All cables of a servo press cylinder end in one box on the motor cowl's flat roof. Positions are from the middle of its base, x to the rear.

- Two 25 mm cable ducts come up at x −79 and +31, y 0. M6 fixing screws stand at the same x, y ±44.
- Fan leads: M12 gland at x 81, y 0.
- Front wall, 43 mm up: an M50 plug with a loose nut at y −35, M20 threads at y 22 and 56. All need flat sealing faces.
- Inside: a terminal board on M5 screws at x −10, y ±50; a small strip on M2.5 screws at x 58, y 27 and 43; an M6 earth screw at x 85, y −50 on bare metal.
- Lid: four M5 screws at x ±100, y ±74, with a foam gasket inside them.
- IP44. 40 a year, with little money for tooling.

Forty a year is too few for a die-casting tool, and milling a box 216 x 160 x 90 mm from solid would turn most of it into chips. Sand casting in A356 needs only a pattern. The sides draft by 1.5° and open towards the lid.

Walls are 6 mm and the floor 8, enough for the threads of the inner fittings. The corners of the cavity are cut off, which leaves a post for each lid screw and keeps the screws outside the gasket.

A drafted, rough front wall wouldn't seal three entries. It is cast thicker and milled flat in one pass up to 85 mm, leaving a lip under the lid. Around the M50 hole the inside is spot faced to 67 mm for the nut; 4.3 mm of wall remains there.

The earth screw stands on a boss 16 mm across and 6 high. Its top is faced after casting and left unpainted.

CAD program (build123d, mm):

```python
"""Terminal box."""

import math
from typing import NamedTuple
from build123d import *

PITCH = {2.5: 0.45, 3: 0.5, 4: 0.7, 5: 0.8, 6: 1, 8: 1.25, 10: 1.5, 12: 1.75, 16: 2}
CLEAR = {3: 3.4, 4: 4.5, 5: 5.5, 6: 6.6, 8: 9, 10: 11, 12: 13.5}
HEAD = {2.5: 4.5, 3: 5.5, 4: 7, 5: 8.5, 6: 10, 8: 13, 10: 16, 12: 18}  # ISO 4762


class Holes(NamedTuple):
    """Like holes. Each place lies on the face that they enter, its z pointing out; depth counts from the counterbore's floor."""
    places: list
    d: float
    depth: float
    pitch: float = 0
    through: bool = False
    counterbore: tuple = (0, 0)
    countersink: float = 0
    reamed: bool = False
    broken: float = 0

    @property
    def core(self):
        return round((self.d - self.pitch) * 10 + 0.01) / 10 if self.d - self.pitch < 13 else round((self.d - self.pitch) * 4) / 4

    @property
    def drilled(self):
        return self.depth if self.through else self.depth + 3 * self.pitch

    @property
    def seats(self):
        return [place * Pos(0, 0, -self.counterbore[1]) for place in self.places]


def on_face(points, z, out=1):
    """Places on a face square to z that looks up (1) or down (-1)."""
    return [Location((x, y, z), (0 if out > 0 else 180, 0, 0)) for x, y in points]


def corners(x, y):
    return [(x, y), (-x, y), (-x, -y), (x, -y)]


def tapped(places, d, depth, **more):
    return Holes(places, d, depth, PITCH[d], **more)


def clearance(places, d, thickness, sunk=0, **more):
    return Holes(places, CLEAR[d], thickness - sunk, through=True, counterbore=(HEAD[d] + 1, sunk) if sunk else (0, 0), **more)


FLUTE_AT = 44
EARTH_SCREW = (6, 16)
DUCT_X = (1630, 1740)
DUCT_D = 25
BOX_SCREW_AT, BOX_SCREW = [(x, y) for x in DUCT_X for y in (-FLUTE_AT, FLUTE_AT)], (6, 35)
X_FAN_LEADS = 1790
X_BOX, BOX_L, BOX_W, BOX_H, BOX_CORNER = 1709, 216, 160, 90, 8
BOX_WALL, ENTRY_WALL, BOX_FLOOR, BOX_DRAFT, BOX_BOSS = 6, 9, 8, 1.5, 10
LID_SCREW_AT, LID_SCREW = corners(100, 74), (5, 16)
ENTRY_Z, ENTRY_FACE, ENTRY_TOP = 43, BOX_L / 2 - 3.5, BOX_H - 5  # the whole wall is faced, up to a lip under the lid, and seats plugs and glands
POWER_Y, SPARE_Y, SIGNAL_Y = -35, 22, 56
POWER_PLUG = (50, 1.5, 55)
SMALL_THREAD = (20, 1.5)
FAN_ENTRY = (12, 1.5)
TERMINAL_SCREW = (5, 20)
TERMINAL_X, STRIP_X, STRIP_Y, EARTH_AT = -10, 58, 35, (85, -50)
EARTH_BOSS_D, EARTH_BOSS_H, EARTH_BOSS_DRAFT = 16, 6, 5  # faced and left bare; its screw takes the supply's lug on top of the motor's
EARTH_SEAT = BOX_FLOOR + EARTH_BOSS_H
STRIP_PITCH = 8  # pitch
STRIP_FIXING_SCREW = (2.5, 12)
TERMINAL_FIXING = [(0, y) for y in (-50, 50)]
STRIP_FIXING = [(0, y) for y in (-STRIP_PITCH, STRIP_PITCH)]
NUT_FACE = BOX_L / 2 - ENTRY_WALL + 1.2


def entry(y):
    return Location((-ENTRY_FACE, y, ENTRY_Z), (0, -90, 0))


BOX_LID_TAPS = tapped(on_face(LID_SCREW_AT, BOX_H), LID_SCREW[0], 13)
BOX_HOLES = clearance(on_face([(x - X_BOX, y) for x, y in BOX_SCREW_AT], BOX_FLOOR), BOX_SCREW[0], BOX_FLOOR)
BOX_DUCTS = Holes(on_face([(x - X_BOX, 0) for x in DUCT_X], 0, -1), DUCT_D, BOX_FLOOR + 1, through=True, countersink=DUCT_D + 1.5)
BOX_FAN_ENTRY = Holes(on_face([(X_FAN_LEADS - X_BOX, 0)], BOX_FLOOR), FAN_ENTRY[0], BOX_FLOOR, FAN_ENTRY[1], through=True)
BOX_TERMINAL_TAPS = tapped(on_face([(TERMINAL_X + x, y) for x, y in TERMINAL_FIXING], BOX_FLOOR), TERMINAL_SCREW[0], BOX_FLOOR, through=True)
BOX_STRIP_TAPS = tapped(on_face([(STRIP_X + x, STRIP_Y + y) for x, y in STRIP_FIXING], BOX_FLOOR), STRIP_FIXING_SCREW[0], BOX_FLOOR, through=True)
BOX_EARTH_TAP = tapped(on_face([EARTH_AT], EARTH_SEAT), EARTH_SCREW[0], EARTH_SEAT, through=True)
BOX_POWER_ENTRY = Holes([entry(POWER_Y)], POWER_PLUG[0] + 0.5, ENTRY_WALL, through=True)
BOX_NUT_SEAT = Holes([entry(POWER_Y) * Pos(0, 0, NUT_FACE - ENTRY_FACE)], 67, 8, through=True)
BOX_SMALL_ENTRIES = Holes([entry(SPARE_Y), entry(SIGNAL_Y)], SMALL_THREAD[0], 15, SMALL_THREAD[1], through=True)
UP = (Align.CENTER, Align.CENTER, Align.MIN)


def drill(*patterns):
    """Cuts each pattern: counterbore or countersink, the hole, and below a blind one the drill's point."""
    for holes in patterns:
        wide, sunk = holes.counterbore
        outline = [(0, 0)] + [(wide / 2 + holes.broken, 0)] * bool(holes.broken) + [(wide / 2, -holes.broken), (wide / 2, -sunk)] * bool(sunk)
        if holes.countersink:
            outline += [(holes.countersink / 2, 0), (holes.d / 2, (holes.d - holes.countersink) / 2)]
        elif holes.depth:
            outline += [(holes.d / 2, -sunk)]
        floor = -sunk - holes.drilled
        if holes.depth:
            outline += [(holes.d / 2, -sunk - holes.depth)]
        if holes.depth and not holes.through:
            outline += [(holes.core / 2, -sunk - holes.depth), (holes.core / 2, floor)] * bool(holes.pitch)
            floor -= 0.3 * holes.core
        tool = Solid.revolve(Face(Wire.make_polygon([(r, 0, z) for r, z in outline + [(0, floor)]])), 360, Axis.Z)
        with Locations(*holes.places):
            add(tool, mode=Mode.SUBTRACT)


def box_outline(z, inset=0):
    less = inset + (BOX_H - z) * math.tan(math.radians(BOX_DRAFT))
    with BuildSketch(Plane.XY.offset(z)) as outline:
        RectangleRounded(BOX_L - 2 * less, BOX_W - 2 * less, BOX_CORNER - less + inset)
    return outline.sketch


def box_room(z):
    less = (BOX_H - z) * math.tan(math.radians(BOX_DRAFT))
    with BuildSketch(Plane.XY.offset(z)) as room:
        with Locations(((ENTRY_WALL - BOX_WALL) / 2, 0)):
            Rectangle(BOX_L - ENTRY_WALL - BOX_WALL - 2 * less, BOX_W - 2 * BOX_WALL - 2 * less)
        chamfer(room.vertices(), BOX_BOSS + 3)  # leaves a post in each corner for the lid's screws
        fillet(room.vertices(), 5)
    return room.sketch


def box_body(stock=0):
    with BuildPart() as body:
        loft([box_outline(-stock), box_outline(BOX_H + stock)], ruled=True)
    return body.part


def box_hollow(top=BOX_H, stock=0):
    radius, slope = EARTH_BOSS_D / 2, math.tan(math.radians(EARTH_BOSS_DRAFT))
    with BuildPart() as hollow:
        loft([box_room(BOX_FLOOR), box_room(top)], ruled=True)
        with Locations((*EARTH_AT, BOX_FLOOR)):
            Cone(radius + slope * EARTH_BOSS_H, radius - slope * stock, EARTH_BOSS_H + stock, align=UP, mode=Mode.SUBTRACT)
        fillet(hollow.edges().group_by(Axis.Z)[0], 3)
    return hollow.part


body, hollow = box_body(), box_hollow()
with BuildPart() as box:
    add(body)
    add(hollow, mode=Mode.SUBTRACT)
    with Locations((-ENTRY_FACE, 0, 0)):
        Box(ENTRY_WALL, BOX_W, ENTRY_TOP, align=(Align.MAX, Align.CENTER, Align.MIN), mode=Mode.SUBTRACT)
    drill(BOX_LID_TAPS, BOX_HOLES, BOX_DUCTS, BOX_FAN_ENTRY, BOX_TERMINAL_TAPS, BOX_STRIP_TAPS, BOX_EARTH_TAP, BOX_POWER_ENTRY, BOX_NUT_SEAT, BOX_SMALL_ENTRIES)

result = box.part
```
